The right half of a spraying drone's landing gear: front leg, skid and rear leg. Coordinates run from the drone's centre plane: x right as seen from the front, y rearward, z up from the ground.

- Leg tops, in sockets bored 28.1 mm and 85 deep, at (207, -159, 661) and (207, 42, 661).
- Crossbar fittings, also bored 28.1, slide along the legs to (268, -222, 399) and (278, 273, 355).
- Each fitting has one 4.8 mm rivet, in a 4.9 mm hole on the leg's outer side: 60 mm below each leg top and 12 mm above each crossbar.
- The lowest points touch z = 0.
- 175 kg stand on four feet, about 430 N each, with landing shocks on top.
- Rough ground, stubble, fertiliser, daily washing.
- 20,000 a year.

All fittings have to slide on from the ends, which asks for one plain round tube without joints. I take 28 x 2 mm in 6061, bent in temper T4 and then aged to T6.

The legs follow the straight lines through their fittings, lean out 13° toward the ground and spread fore and aft. The four bends share one radius of 84 mm, three diameters, so one tool makes them all. Between the feet the skid rises to 78 mm, so the hoop stands on two rounded feet, about 570 mm apart, and doesn't rock on a hump between them.

As a free cantilever below its socket, the rear leg would bear 430 N x 0.30 m = 130 N m, or 131 MPa, about half of yield. Skid and crossbar help, so the real figure is lower. Hard landings remain to be drop-tested. The rivet holes go through one wall only.

CAD program (CadQuery, mm):

```python
"""Hoop right."""

import math
import cadquery as cq

FRONT, REAR = 0, 1
ARM_Z = 717
FOOT_X, LEAN, LEG_D, LEG_WALL, LEG_BEND = 360, 13, 28, 2, 84
LEG_Y, RAKE = (-146, 0), (-13.5, 37)  # at the height of the arms
SKID_Z, SKID_RISE, LEG_TOP_Z = 78, (25, 15), 661
LEG_SOCKET_L = 85
BAR_Z = (399, 355)
TEE_RIVET = 12
RIVET_HOLE = 4.9


def tan(degrees):
    return math.tan(math.radians(degrees))


def on_leg(end, z):
    return cq.Vector(FOOT_X - z * tan(LEAN), LEG_Y[end] + (ARM_Z - z) * tan(RAKE[end]), z)


def leg_frame(end, z):
    """x runs up the leg, z points outward, square to it."""
    up = (on_leg(end, 1) - on_leg(end, 0)).normalized()
    return cq.Plane(on_leg(end, z), up, cq.Vector(1, 0, 0) - up * up.x)


def hoop_corners():
    """The corners of the hoop's centre line in its own plane, from the top of the front leg to the top of the rear one."""
    lean = math.cos(math.radians(LEAN))
    ends = []
    for end, inward in ((FRONT, 1), (REAR, -1)):
        rake, rise = math.atan(abs(tan(RAKE[end])) * lean), math.radians(SKID_RISE[end])
        height = LEG_D / 2 / lean + LEG_BEND  # of the foot bend's centre, in the hoop's plane
        centre = on_leg(end, height * lean).y + inward * LEG_BEND / math.cos(rake)
        tangent = LEG_BEND * math.tan((math.pi / 2 + rake + rise) / 2)
        leave = centre + inward * LEG_BEND * math.sin(rise), height - LEG_BEND * math.cos(rise)
        top = cq.Vector(on_leg(end, LEG_TOP_Z).y, LEG_TOP_Z / lean)
        foot = cq.Vector(leave[0] - inward * tangent * math.cos(rise), leave[1] - tangent * math.sin(rise))
        knee = cq.Vector(leave[0] + inward * (SKID_Z / lean - leave[1]) / math.tan(rise), SKID_Z / lean)
        ends.append([top, foot, knee])
    return [*ends[FRONT], *ends[REAR][::-1]]


# x runs along the hoop, y up its lean
hoop_plane = cq.Plane(
    origin=(FOOT_X, 0, 0),
    xDir=(0, 1, 0),
    normal=(math.cos(math.radians(LEAN)), 0, math.sin(math.radians(LEAN))),
)
corners = hoop_corners()

path = cq.Workplane(hoop_plane).moveTo(corners[0].x, corners[0].y)
for before, corner, after in zip(corners, corners[1:], corners[2:]):
    back, onward = (before - corner).normalized(), (after - corner).normalized()
    setback = LEG_BEND / math.tan(back.getAngle(onward) / 2)
    start, end = corner + back * setback, corner + onward * setback
    path = path.lineTo(start.x, start.y).tangentArcPoint((end.x, end.y), relative=False)
path = path.lineTo(corners[-1].x, corners[-1].y)

top, foot = (hoop_plane.toWorldCoords(p) for p in corners[:2])
tube = (
    cq.Workplane(cq.Plane(origin=top, normal=foot - top))
    .circle(LEG_D / 2)
    .circle(LEG_D / 2 - LEG_WALL)
    .sweep(path)
)

# two rivet holes in the outer wall of each leg: for the socket and for the tee
for end in (FRONT, REAR):
    for z, x in ((LEG_TOP_Z, 25 - LEG_SOCKET_L), (BAR_Z[end], TEE_RIVET)):
        tube = tube.cut(
            cq.Workplane(leg_frame(end, z))
            .workplane(offset=LEG_D / 2 - LEG_WALL - 0.5)
            .moveTo(x, 0)
            .circle(RIVET_HOLE / 2)
            .extrude(LEG_WALL + 1)
        )

result = tube
```
